Design the seal between a round suction pad and the steel sheet that it lifts. It fits the rim of a 15 mm steel plate. Measured up from the plate's underside, the rim is 340 mm across for 3.5 mm, then 332 mm for a 5 mm groove, then 352 mm up to the top. The seal must come off by hand for replacement. Vacuum reaches 0.7 bar, the pad carries up to 2.9 kN and must hold twice that, and sheets down to 3 mm must not be drawn far into the pad. Sheets are dusty and oily, at 5 to 40 °C. Neighbouring pads come within 412 mm, centre to centre. Yearly need: 400.

Twice 2.9 kN at 0.07 MPa needs 83,000 mm². Sealing from 340 mm outward gives 90,800 mm², so the plate's size is enough.

Two jobs are split. A conical lip, about 3 mm thick and 400 mm across, reaches 6 mm below the plate and finds the sheet first. Behind it a solid heel, 340 to 362 mm across, stands 2 mm below the plate. It takes the clamping force and keeps a thin sheet close to the plate.

A tongue holds the ring. It is 5.8 mm high for the 5 mm groove, so it is squeezed 14% and seals there. Its 334.4 mm bore stretches under 2% to pass the 340 mm edge, so it snaps on without glue.

Nitrile stands the oil. Compression moulding suits a simple ring at 400 a year; the mould parts at the lip's outer edge and on the tongue.

The model, in build123d:

```python
"""Seal ring. A conical lip round a heel that bears on the sheet; its tongue snaps into the plate's groove, which squeezes it 14%. Heights count from the free lip's lower edge, 6 mm below the plate's underside."""

from build123d import *

PAD_D = 400
PLATE_D = 352
PLATE_T = 15
PLATE_Z = 6
PLATE_RIB_D = 340
PLATE_RIB_H = 3.5
PLATE_GROOVE_W = 5
LIP_T, HEEL_D, HEEL_Z, RING_BORE, RING_SQUEEZE = 2.5, 362, 4, 334.4, 0.8
PLATE_TOP = PLATE_Z + PLATE_T


def half_section(points):
    """The sketch of a turned piece from (radius, height) points."""
    with BuildSketch(Plane.XZ) as section:
        Polygon(*points, align=None)
    return section.sketch


rim, rib, bore, heel, lip = PLATE_D / 2, PLATE_RIB_D / 2, RING_BORE / 2, HEEL_D / 2, PAD_D / 2
low, high = PLATE_Z + PLATE_RIB_H - RING_SQUEEZE, PLATE_Z + PLATE_RIB_H + PLATE_GROOVE_W
with BuildPart() as seal:
    revolve(half_section([
        (rim, PLATE_TOP), (rim + 4, PLATE_TOP), (lip, LIP_T), (lip, 0), (lip - 2, 0), (heel + 4, PLATE_Z + 6), (heel + 1, PLATE_Z + 6), (heel, HEEL_Z),
        (rib, HEEL_Z), (rib, low), (bore, low), (bore, high), (rim, high)]), Axis.Z)

result = seal.part
```
